Silt enters a cutter head through a curved mouth in its flat steel floor, 9.5 mm thick. This part keeps stones from the pump behind it. Radii and angles are about the head's axis.
- The mouth is 65 mm wide on a 110 mm radius and spans 160 degrees between the centres of its round ends.
- A tube of 70 mm radius stands on the floor round the axis; the head's edge is at 158 mm.
- Drain holes opposite the mouth, within 38 degrees of that side's middle, stay open.
- Two steel fingers sweep past 8 mm from the floor and should wipe the screen without touching it.
- Pass 20 mm stones; stop those that can't get through 25 mm.
- Flow is 60 m³/h, at no more than 1.4 m/s through the openings.
- It must come off for clearing. 30 a year.

At 60 m³/h and 1.4 m/s the screen needs 119 cm² of opening. Twenty-five holes of 25 mm give 123 cm², or 1.36 m/s. They lie in two curved rows, eleven at 94 mm radius and fourteen at 126 mm, all over the mouth. Holes in a row are 28.4 mm apart, which leaves 3.3 mm bars. At 30 mm apart the bars would be 5 mm, but each row would have room for one hole less. Those twenty-three holes would give only 113 cm², or 1.48 m/s, which is 5% too fast.

The plate is 4.76 mm thick, so the fingers pass with 3.2 mm to spare. Four M6 screws beyond the mouth's ends are countersunk, because a raised head would catch them. Suction draws the screen on to the floor, so the screws need do little.

The outline runs from 74 to 149 mm radius, between the central tube and the head's edge, and covers 228 degrees. The rest stays clear for the drain holes.

Grit would soon scour paint off the hole edges, hence bare 304 stainless. Outline and holes are one laser cut.

CAD program (CadQuery, mm):

```python
"""Inlet screen. The suction draws it on to the floor. With the cutter that carries the fingers off, four screws free it and open the mouth."""

from math import cos, degrees, radians, sin
import cadquery as cq

T5 = 4.76
CLEAR = {3: 3.4, 4: 4.5, 6: 6.6, 8: 9, 10: 11, 12: 13.5, 16: 17.5}
SINK = 2.24
SHELL_D = 316
SCREEN_HOLE_D, SCREEN_PITCH, SCREEN_ROWS = 25, 28.4, ((94, 11), (126, 14))  # 123 cm2, 1.36 m/s
SCREEN_RIM, SCREEN_ARC, SCREEN_SCREW_R, SCREEN_SCREW_ARC = (74, 149), 228, (100, 130), 212


def polar(r, angle, centre=(0, 0)):
    return centre[0] + r * cos(radians(angle)), centre[1] + r * sin(radians(angle))


def row(pitch, count):
    return [pitch * (k - (count - 1) / 2) for k in range(count)]


SCREEN_HOLES = [polar(r, 180 + angle) for r, count in SCREEN_ROWS for angle in row(degrees(SCREEN_PITCH / r), count)]
SCREEN_SCREWS = [polar(r, 180 + angle) for r in SCREEN_SCREW_R for angle in row(SCREEN_SCREW_ARC, 2)]

opening = (
    cq.Workplane("XY")
    .polyline([(0, 0), *(polar(SHELL_D, angle) for angle in row(180 - SCREEN_ARC / 2, 3))])
    .close()
    .extrude(T5)
)

piece = (
    cq.Workplane("XY")
    .circle(SCREEN_RIM[1])
    .circle(SCREEN_RIM[0])
    .extrude(T5)
    .cut(opening)
    .edges("|Z")
    .fillet(5)
)
piece = (
    piece.faces(">Z")
    .workplane(origin=(0, 0, 0))
    .pushPoints(SCREEN_HOLES)
    .hole(SCREEN_HOLE_D)
)
piece = (
    piece.faces(">Z")
    .workplane(origin=(0, 0, 0))
    .pushPoints(SCREEN_SCREWS)
    .cskHole(CLEAR[6], SINK * 6, 90)
)

result = piece
```
